Two equal fingers hold a stainless blank, 262 x 11 x 4 mm, while a robot grinds it on a belt. We need 6,000 a year.

Datum: the mid-plane between the jaws, and the gripper's front face, z outward. With the blank gripped, each jaw's outer side is 18.5 mm from the mid-plane. The jaw is 30 mm wide, reaches from z 0.5 to 34.5, and has M6 threads at z 14 and 27.

The blank's 4 mm thickness lies across the mid-plane, its 11 mm side along z, centred at z 118. It sticks out 242 mm to one side of the jaws' centre and 20 mm to the other.

Each jaw presses with 500 N. The belt pushes with up to 50 N at the blank's far end and also tries to twist it. Abrasive grit is everywhere, and a worn finger must be quick to change.

Grit and a hard steel blank would soon wear aluminium, so the finger is 42CrMo4, milled from plate, with its gripping end hardened to about 50 HRC.

It is 40 mm wide. The belt's 50 N, 222 mm beyond the finger's edge, makes 11 N m; 500 N across 40 mm resists 20 N m. A groove 1.5 mm deep and 11.1 mm high nests the blank, so it cannot twist. Two such grooves leave 1 mm between the fingers, and the full force stays on the blank.

The finger lies outside the jaw and bends inward beyond it. At the jaw's end the moment is about 42 N m, on a section 40 mm wide and 18 mm thick: roughly 20 MPa. It is this thick for stiffness, not strength.

A slot 30.14 mm wide and 2 mm deep straddles the jaw and takes side loads off the two M6 screws. The outer screw sees about 2.3 kN from the grip. Two screws out, and the finger is off. The screws cannot set its height on the jaw: their 6.6 mm holes let each finger shift 0.3 mm either way, so the two grooves could stand 0.6 mm apart, and the blank has only 0.1 mm of play. So the slot ends in a shoulder that rests on the jaw's end, at z 34.5. Shoulder and groove are finished in one clamping, after hardening, with 83.5 ± 0.02 mm from the shoulder to the groove's middle. Two fingers then differ by 0.04 mm at most, which leaves 0.06 mm for the jaws' own ends.

To change a finger, vent the gripper's air, wipe the grit off the jaw's end, press the new finger's shoulder against it and tighten the screws. If a straight blank then doesn't lie in both grooves, the jaws' ends differ by more than that: loosen the screws of both fingers, close the jaws by hand on the blank, and only then tighten them.

The model, in FreeCAD:

```python
"""Gripper finger, drawn lying on its side.

X points away from the mid-plane between the jaws, and starts 1.5 mm outside it when the blank is gripped. Y is the brief's z plus 208. Z runs across the finger's width, from 0 to 40.
"""

import FreeCAD as App
import Part
from FreeCAD import Vector

X = Vector(1, 0, 0)

CLEARANCE = 6.6  # M6
COUNTERBORE = 11
LEAD_IN = 0.5

GRIPPER_Z = 112
GRIPPER_H = 96
JAW_Z = GRIPPER_Z + GRIPPER_H
JAW_AT = 3
JAW = (30, 14, 34)
JAW_END = JAW_Z + 0.5 + JAW[2]
BLANK, BLANK_Z = (262, 4, 11), 326
FINGER_W, JAW_SPARE = 40, 1.5  # each jaw has this much stroke left when the fingers meet the blank
NEST, NEST_PLAY, FINGER_SLOT, SLOT_PLAY = 1.5, 0.1, 2, 0.14  # the blank's edges lie in a groove of each finger, so that the belt cannot turn it; a slot straddles the jaw and rests on its end
NEST_Y, FINGER_Y = BLANK[1] / 2 - JAW_SPARE, JAW_AT + JAW[1]
FINGER = ((FINGER_Y - FINGER_SLOT, 214, 0), (35, 214, 2), (35, 296, 10), (20, 337, 2), (NEST_Y - NEST, 337, 0), (NEST_Y - NEST, 306, 0), (FINGER_Y - FINGER_SLOT, 290, 10))  # X, Y, corner radius
FINGER_BOLTS = [Vector(28, y, FINGER_W / 2) for y in (222, 235)]  # where the screw heads bear
BOLT_GRIP, SINK_DEPTH = 11, 7


def prism(points):
    """A solid across the finger's whole width, from points (x, y)."""
    corners = [Vector(x, y, 0) for x, y in points]
    return Part.Face(Part.makePolygon(corners + corners[:1])).extrude(Vector(0, 0, FINGER_W))


finger = prism([(x, y) for x, y, r in FINGER])
for x, y, r in FINGER:
    if r:
        middle = Vector(x, y, FINGER_W / 2)
        finger = finger.makeFillet(r, [e for e in finger.Edges if e.CenterOfMass.distanceToPoint(middle) < 0.01])

# The nest, with a lead-in along both sides of its mouth
half = (BLANK[2] + NEST_PLAY) / 2
mouth = NEST_Y - NEST
finger = finger.cut(prism([
    (mouth, BLANK_Z - half - LEAD_IN),
    (mouth + LEAD_IN, BLANK_Z - half),
    (NEST_Y, BLANK_Z - half),
    (NEST_Y, BLANK_Z + half),
    (mouth + LEAD_IN, BLANK_Z + half),
    (mouth, BLANK_Z + half + LEAD_IN),
]))

# The slot's end sets the finger's height: it is finished in one clamping with the nest, after hardening. The slot's cutter also clears its two corners, for the sharp ones of the jaw
SLOT_L, SLOT_W, SLOT_R = JAW[2] + 8, JAW[0] + SLOT_PLAY, 4.5
slot_x = FINGER_Y - FINGER_SLOT
slot = Part.makeBox(FINGER_SLOT, SLOT_L, SLOT_W, Vector(slot_x, JAW_END - SLOT_L, (FINGER_W - SLOT_W) / 2))
for z in (FINGER_W / 2 - SLOT_W / 2 + 3, FINGER_W / 2 + SLOT_W / 2 - 3):
    slot = slot.fuse(Part.makeCylinder(SLOT_R, FINGER_SLOT, Vector(slot_x, JAW_END - 3, z), X))
finger = finger.cut(slot.removeSplitter())

for seat in FINGER_BOLTS:
    finger = finger.cut(Part.makeCylinder(COUNTERBORE / 2, SINK_DEPTH, seat, X))
    finger = finger.cut(Part.makeCylinder(CLEARANCE / 2, BOLT_GRIP, seat, -X))

result = finger.removeSplitter()
Part.show(result)
```
